At the bottom of a hoist's travel, something on the slack chain must run against a fixed shoe and stop the chain. It has to go onto a closed, welded chain at any chosen link.

- Chain: wire 7.94 mm, pitch 21.79 mm, links 26 mm wide, each turned 90° to the next.
- Shoe: a flat face with a cross-shaped chain hole, arms 29 mm long overall and 11 mm wide. A step in the shoe begins 27 mm from the chain's centre. On the other three sides the face ends 20 mm from it, but opposite the step a 4 mm rounding leaves it flat only to 15.7 mm.
- Pull on the chain when it stops: up to 22.6 kN, with a full load hanging and the motor driving on.
- Must not drop off when the chain is slack and swinging.
- Dust and damp.
- One per hoist, 1,500 a year; fitted and moved with hand tools.

Clamping a chain against 22.6 kN by friction is hopeless, so the stop works like a grab hook. A disc has a slot, 8.6 mm wide, that takes one link edgewise. The neighbouring links lie crosswise and can't follow through, so the pull goes into the disc by their rounded ends.

The disc is 12 mm thick, but two neighbouring links come closer together than that. A relief 18 mm wide and 2.6 mm deep in each face lets them in with about 0.3 mm of play, and 6.8 mm of metal stays between.

At 48 mm across, the disc covers the cross-shaped hole with some 9 mm to spare, of which the shoe's face backs some 5.5 mm on two sides and only about 1 mm opposite the step, and keeps nearly 3 mm from the step. It bears mostly on the face between the hole's arms. The slot runs past the centre so that the link sits in the middle. A 4 mm cross hole, 15.5 mm out, takes a spring pin that shuts the slot behind the link.

It is 42CrMo4 plate, quenched and tempered to a yield point of at least 750 MPa, laser-cut, with the reliefs milled. Annealed plate yields at about 420 MPa and won't do. At 22.6 kN each side of the slot takes 11.3 kN, 4.7 mm inside the shoe's support, which bends the metal behind the slot, 10.7 mm wide and 12 mm thick, to 207 MPa. The links' rounded ends also wedge the sides apart with up to 4 kN, which adds 356 MPa and makes some 560 MPa in all.

CAD program (FreeCAD, mm):

```python
"""Chain stop. A disc whose slot takes one link edgewise, like a grab hook; the next links bear in the reliefs on its faces."""

import FreeCAD as App
import Part
from FreeCAD import Vector

WIRE = 7.94
LINK_WIDTH = 26
NUT_PIN = 4
RING_HEIGHT = 12
STOP_D = 48
STOP_SLOT, STOP_RELIEF, STOP_PIN = (8.6, (WIRE - LINK_WIDTH) / 2), (18, 2.6), LINK_WIDTH / 2 + 2.5


def open_slot(x, width, z, height):
    """A slot with its round end centred at x, running out past the disc's +X side."""
    r = width / 2
    start, end = Vector(x, r, z), Vector(x, -r, z)
    arc = Part.Arc(start, Vector(x - r, 0, z), end).toShape()
    sides = Part.makePolygon([end, Vector(STOP_D, -r, z), Vector(STOP_D, r, z), start])
    return Part.Face(Part.Wire([arc] + sides.Edges)).extrude(Vector(0, 0, height))


stop = Part.makeCylinder(STOP_D / 2, RING_HEIGHT, Vector(0, 0, -RING_HEIGHT / 2))
stop = stop.makeChamfer(0.5, [e for e in stop.Edges if isinstance(e.Curve, Part.Circle)])

slot = open_slot(STOP_SLOT[1], STOP_SLOT[0], -RING_HEIGHT, 2 * RING_HEIGHT)

relief = open_slot(0, STOP_RELIEF[0], RING_HEIGHT / 2 - STOP_RELIEF[1], STOP_RELIEF[1])

pin = Part.makeCylinder(NUT_PIN / 2, 2 * STOP_D, Vector(STOP_PIN, -STOP_D, 0), Vector(0, 1, 0))

result = stop.cut(slot).cut(relief).cut(relief.mirror(Vector(0, 0, 0), Vector(0, 0, 1))).cut(pin)
Part.show(result)
```
